The microscope's cast arm is open at the back, where the screws of the focus guide are reached. We need a cover that closes it against dust and fingers and comes off for service.

It lies in an upright recess, 2.3 mm deep on its centre line and 1.9 mm along its long sides. At the floor the recess measures 47.5 x 178.3 mm, with corners of about 2 mm, and its walls open outward by 3 degrees. The floor is only a narrow ledge: the pockets behind are up to 45.2 mm wide, with cast ribs between them level with the ledge. From the recess's centre, four M3 threads sit 19.2 mm to either side, two of them 52.4 mm below and two 55.6 mm above.

Pupils grip the arm here when they carry the instrument, so nothing may stand out by more than 0.5 mm. The cover bears no other load. It is used indoors at 5 to 40 °C and may be wiped with ethanol. Plan for 20,000 a year.

A thin, lightly loaded lid at 20,000 a year suits injection-moulded ABS. Whether it stands repeated wiping with ethanol is still to be tested.

The plate is 47 x 177.8 mm. That leaves about 0.2 mm all round at the recess floor, so it drops in despite the casting's tolerances, and still rests on 0.9 mm of ledge along each side. At 2.2 mm thick it ends 0.1 mm below the arm's surface on the centre line and stands 0.3 mm proud along the long sides, within the 0.5 mm allowed.

The ledge and the arm's ribs support the plate from behind, so it has no ribs of its own. One even thickness also helps it to stay flat as it cools. The edges lean 2 degrees to leave the mould.

Four 3.4 mm holes have 90 degree countersinks 6.8 mm wide. They take flat-headed M3 screws, whose heads end flush with the plate. A raised head would press into the palm that carries the microscope.

CAD program (OpenSCAD, mm):

```openscad
// Back cover, lying on its inner face with its lower end at y = 0; the recess's centre is at y = 88.9.
// COVER_Z and BACK_SCREW_Z are heights above the bench the microscope stands on.

$fn = 96;

SIDES = [-1, 1];
COVER_T = 2.2;
COVER_HALF = 23.5;
COVER_Z = [75, 252.8];
BACK_SCREW_Z = [111.5, 219.5];
BACK_SCREWS = [for (z = BACK_SCREW_Z, s = SIDES) [s * 19.2, z]];
eps = 0.01;

// A block between limits, narrowing from z[0] toward z[1].
module pad(x, y, z, angle, radius) {
    h = z[1] - z[0];
    hull()
        for (px = [x[0] + radius, x[1] - radius], py = [y[0] + radius, y[1] - radius])
            translate([px, py, z[0]])
                cylinder(h = h, r1 = radius, r2 = radius - h * tan(angle));
}

// A through hole with a 90 degree countersink, going down from z = 0.
module counter_sink_hole(radius, counter_sink_radius, depth) {
    sink = counter_sink_radius - radius;
    translate([0, 0, -depth - eps])
        cylinder(h = depth + 2 * eps, r = radius);
    translate([0, 0, -sink])
        cylinder(h = sink + eps, r1 = radius, r2 = counter_sink_radius + eps);
}

function both(half, middle = 0) = [middle - half, middle + half];

module cover() {
    difference() {
        pad(both(COVER_HALF), [0, COVER_Z[1] - COVER_Z[0]], [0, COVER_T], 2, 2);
        for (p = BACK_SCREWS)
            translate([p[0], p[1] - COVER_Z[0], COVER_T])
                counter_sink_hole(1.7, 3.4, COVER_T);
    }
}

cover();
```
